A horizontal water pipe needs a support near one end, where a vertical run of meter, strainer and valve stands on it. That run weighs about 120 kg full. Its top is steadied sideways, and it stands 140 mm beyond the support. With the pipe's own weight, take 2 kN straight down on the support.

The datum is on the tray floor, directly under the pipe's axis, with x across the pipe and y along it. The pipe is 203.2 mm outside, and its axis is 280 mm up. A captive M12 nut waits under the floor at the datum. The pipe must be free to settle by a millimetre or so while its joints are tightened. You have 100 mm of room each way in x and in y. It is indoors, with occasional drips. Quantity: 300 a year.

The gap to fill is 280 − 101.6 = 178.4 mm. A single C-shaped folding fills it without welds: 4 mm mild steel, laser-cut, folded twice and powder-coated.

It is 120 mm long under the pipe. The upright web stands 30 mm to one side of the pipe's axis, which leaves the other side open for a spanner on the single M12 bolt. The bolt hole is 13.5 mm.

The offset web is bent by the load, and this sets the thickness: 2,000 × 30 ÷ (120 × 4² ÷ 6) = 188 MPa, against a yield of 235 MPa. In 3 mm sheet the same sum gives 333 MPa, which is too much.

The top is plain and flat. The pipe only rests on it, so it can shift while its joints are drawn up.

The part in CadQuery (millimetres):

```python
"""Header stool. Carries the inlet header under its meter, strainer and riser."""

import cadquery as cq

PLATE_T = 4
CLEAR_M12 = 13.5
BEND_R = 3
TUBE = {4: (101.6, 2.1), 6: (152.4, 2.8), 8: (203.2, 4.8), 12: (304.8, 6)}  # size: outside, wall
PUMP_AXIS = 280
STOOL_W = 60
STOOL_L = 120


def bend_radius(t):
    return max(BEND_R, 2 * t - 4)


width = STOOL_W
height = PUMP_AXIS - TUBE[8][0] / 2
length = STOOL_L
floor_holes = [0]

t, x = PLATE_T, width / 2
flange = width - 10 + t / 2

inside = (
    cq.Workplane("XY", origin=(-x + 10, 0, t))
    .box(flange - t, length, height - 2 * t, centered=(False, True, False))
    .edges("|Y and >X")
    .fillet(bend_radius(t))
)

result = (
    cq.Workplane("XY", origin=(-x + 10, 0, 0))
    .box(flange, length, height, centered=(False, True, False))
    .edges("|Y and >X")
    .fillet(bend_radius(t) + t)
    .cut(inside)
    .cut(cq.Workplane("XY").pushPoints([(0, y) for y in floor_holes]).circle(CLEAR_M12 / 2).extrude(t))
)
```
